Radio noise leaks through the gap between a plug-in fan module and its steel bay. This part bridges the gap along one 92 mm side of the module's front; two are used per module, 100,000 a year.

- The gap is 0.5 mm nominal, 0.2 to 0.8 mm with tolerances. The bay is 93 mm wide.
- The module slides in and out across the part's length, and the part must recover each time.
- Contacts at most 12 mm apart, the last within 6.5 mm of the bay's corner.
- It mounts on 1 mm steel sheet with two rows of slots, either side of a land 8.5 mm wide. Each row has nine slots, 5.2 mm long and 1.5 mm wide, at 9.7 mm pitch, centred on the module.
- It must go on by hand, from outside, without tools.
- Warm indoor air, up to 50 °C.

Repeated flattening calls for thin, hard spring material: 301 stainless strip, 0.05 mm thick, blanked and formed on a multi-slide.

Seventeen fingers at 4.85 mm pitch make the strip 82 mm long, which leaves 5.5 mm to the bay's corner. Each finger is a low arch across the land, so it ramps down whichever way the module slides. It stands 1.35 mm proud and therefore still presses at a 0.8 mm gap.

The arch has an 8 mm radius. Flattening that curve costs 193,000 × 0.05 / (2 × 8) = 600 MPa. I estimate 770 MPa at the 0.2 mm gap, still to be tested, against a yield of about 1,100.

Every second finger has a hook at each end, which drops through a slot and turns 1.1 mm under the land. A flattened arch grows about 0.25 mm at each foot, and the slots let the hooks slide. Slits 6.6 mm long separate the fingers but leave a continuous edge at both feet.

CAD program (FreeCAD, mm):

```python
"""Long finger strip."""

import math
import FreeCAD as App
import Part
from FreeCAD import Vector

FOIL = 0.05
FOIL_R = 0.25
FINGER_PITCH, SLIT_W, SLIT_L = 4.85, 0.45, 6.6
LONG_FINGERS = 17
LAND = 8.5
CREST_R, FLANK_ANGLE, FOOT = 8, 30, LAND / 2 + 0.15  # a low arch, which springs back even when it is pressed flat
FLANK = (FOOT - CREST_R * math.sin(math.radians(FLANK_ANGLE))) / math.cos(math.radians(FLANK_ANGLE))
CREST = CREST_R * (1 - math.cos(math.radians(FLANK_ANGLE))) + FLANK * math.sin(math.radians(FLANK_ANGLE))
ARCH_RUN = [(-FLANK_ANGLE, CREST_R), FLANK]
HOOK_RUN = [(FLANK_ANGLE - 90, FOIL_R), 0.65, (-95, FOIL_R), 1.1]  # down the slot, then under the land, bent 5 degrees past square so that the tip rises toward it


def folded(start, heading, run, t):
    """Section of a sheet along its middle; run lists flats (a length) and bends (angle, inside radius)."""
    y, z = start
    way = math.radians(heading)

    def across():
        return [Vector(0, y - side * math.sin(way), z + side * math.cos(way)) for side in (-t / 2, t / 2)]

    at = across()
    first = Part.LineSegment(*at).toShape()
    lower, upper = [], []
    for step in run:
        if isinstance(step, tuple):
            half = math.radians(step[0]) / 2
            chord = 2 * (step[1] + t / 2) * math.sin(abs(half) / 2)
            stations = [at]
            for _ in range(2):
                y += chord * math.cos(way + half / 2)
                z += chord * math.sin(way + half / 2)
                way += half
                stations.append(across())
            for edges, points in zip((lower, upper), zip(*stations)):
                edges.append(Part.Arc(*points).toShape())
        else:
            y += step * math.cos(way)
            z += step * math.sin(way)
            for edges, points in zip((lower, upper), zip(at, across())):
                edges.append(Part.LineSegment(*points).toShape())
        at = across()
    last = Part.LineSegment(*at).toShape()
    return Part.Face(Part.Wire(lower + [last] + upper[::-1] + [first]))


def hooks(fingers):
    """Every second finger of a strip has hooks."""
    return [(k - fingers // 2) * FINGER_PITCH for k in range(0, fingers, 2)]


fingers = LONG_FINGERS
top = (0, CREST + FOIL / 2)

# one half of the arch, with its hooks
length = fingers * FINGER_PITCH - SLIT_W
strip = folded(top, 0, ARCH_RUN, FOIL).translated(Vector(-length / 2, 0, 0)).extrude(Vector(length, 0, 0))
width = FINGER_PITCH - SLIT_W
hooked = folded(top, 0, ARCH_RUN + HOOK_RUN, FOIL).translated(Vector(-width / 2, 0, 0)).extrude(Vector(width, 0, 0))
strip = strip.multiFuse([hooked.translated(Vector(x, 0, 0)) for x in hooks(fingers)]).removeSplitter()
strip = strip.fuse(strip.mirror(Vector(0, 0, 0), Vector(0, 1, 0))).removeSplitter()

# slits between the fingers
r = SLIT_W / 2
h = SLIT_L / 2 - r
outline = Part.Wire([
    Part.LineSegment(Vector(r, -h, 0), Vector(r, h, 0)).toShape(),
    Part.Arc(Vector(r, h, 0), Vector(0, h + r, 0), Vector(-r, h, 0)).toShape(),
    Part.LineSegment(Vector(-r, h, 0), Vector(-r, -h, 0)).toShape(),
    Part.Arc(Vector(-r, -h, 0), Vector(0, -h - r, 0), Vector(r, -h, 0)).toShape(),
])
slit = Part.Face(outline).extrude(Vector(0, 0, 2 * CREST))
slits = [slit.translated(Vector((k - (fingers - 2) / 2) * FINGER_PITCH, 0, 0)) for k in range(fingers - 1)]

result = strip.cut(slits)
Part.show(result)
```
